- This is the inner half of a hub in an air-driven haptic ball. Fabric hinge ends are clamped on its outer face, and four air pouches push against its sides.
- Datum: centre of the clamping face; depth runs into the ball.
- The cover plate is 27 mm square. Four M2 screws on a 13 mm square reach 7.4 mm deep.
- They need headed M2 inserts: body 4 mm long, head 4.8 × 0.5 mm, knurl 3.6 mm. At least 3 mm of thread must engage.
- On each side a neighbouring block folds in. Its face then runs from 17.2 mm off centre at 1.4 mm deep to 11.9 mm at 7.8 mm deep. An empty pouch, 0.6 mm thick, must fit between.
- In the flat shape the plane midway to the opposite hub lies 16.4 mm deep.
- Pouch pressure is 0.6 bar at most. Twenty a year.

Four neighbours fold in under this block, so its sides must retreat with depth. From 27 mm square at the clamping face it keeps straight for 0.6 mm, then tapers to 21 mm at 9 mm deep. At the tightest point about 0.9 mm stays free for the flattened pouch.

Printed in PLA on its clamping face, it has sides that lean inward and need no support, and its insert holes open upward for the hot tip.

The 9 mm depth places the insert's thread from 4.4 to 8.9 mm, so a screw reaching 7.4 mm engages 3 mm and ends inside. Each insert head sits in a 5 mm seat, 0.6 mm deep, just below the surface. At the inner face 1.5 mm of plastic remains between seat and side. The 2.4 mm screw holes have a lead-in at the clamping face.

The part in CadQuery (millimetres):

```python
"""Hub block."""

import cadquery as cq

CORNER_R = 1
BED_CHAMFER = 0.3
BLOCK_LAND = 0.6
HUB_W, HUB_BLOCK_W, HUB_BLOCK_T = 27, 21, 9  # a hub block tapers from its plate's width to this one
SCREW_PITCH = 13
HOLE_D = 2.4
LEAD_IN = 0.3
INSERT_D = 3.2
SEAT_D, SEAT_DEPTH, INSERT_HOLE_DEPTH = 5, 0.6, 5.6
HUB_HOLES = [(x * SCREW_PITCH / 2, y * SCREW_PITCH / 2) for x in (-1, 1) for y in (-1, 1)]


def insert_seat(thickness):
    """A screw's way through a block, with a lead-in at the clamping face and the insert's hole and seat in the inner one."""
    return (
        cq.Workplane("XZ")
        .polyline(
            [
                (0, 0),
                (HOLE_D / 2 + LEAD_IN, 0),
                (HOLE_D / 2, -LEAD_IN),
                (HOLE_D / 2, INSERT_HOLE_DEPTH - thickness),
                (INSERT_D / 2, INSERT_HOLE_DEPTH - thickness),
                (INSERT_D / 2, SEAT_DEPTH - thickness),
                (SEAT_D / 2, SEAT_DEPTH - thickness),
                (SEAT_D / 2, -thickness),
                (0, -thickness),
            ]
        )
        .close()
        .revolve(360, (0, 0, 0), (0, 1, 0))
    )


seat = insert_seat(HUB_BLOCK_T).val()
land = cq.Sketch().rect(HUB_W, HUB_W).vertices().fillet(CORNER_R)
inner = cq.Sketch().rect(HUB_BLOCK_W, HUB_BLOCK_W).vertices().fillet(CORNER_R)

taper = (
    cq.Workplane("XY")
    .placeSketch(
        inner.moved(cq.Location(cq.Vector(0, 0, -HUB_BLOCK_T))),
        land.moved(cq.Location(cq.Vector(0, 0, -BLOCK_LAND))),
    )
    .loft(ruled=True)
)
part = (
    cq.Workplane("XY", origin=(0, 0, -BLOCK_LAND))
    .placeSketch(land)
    .extrude(BLOCK_LAND)
    .faces(">Z")
    .edges()
    .chamfer(BED_CHAMFER)
    .union(taper)
)
seats = cq.Workplane("XY").pushPoints(HUB_HOLES).eachpoint(lambda loc: seat.moved(loc))

result = part.cut(seats)
```
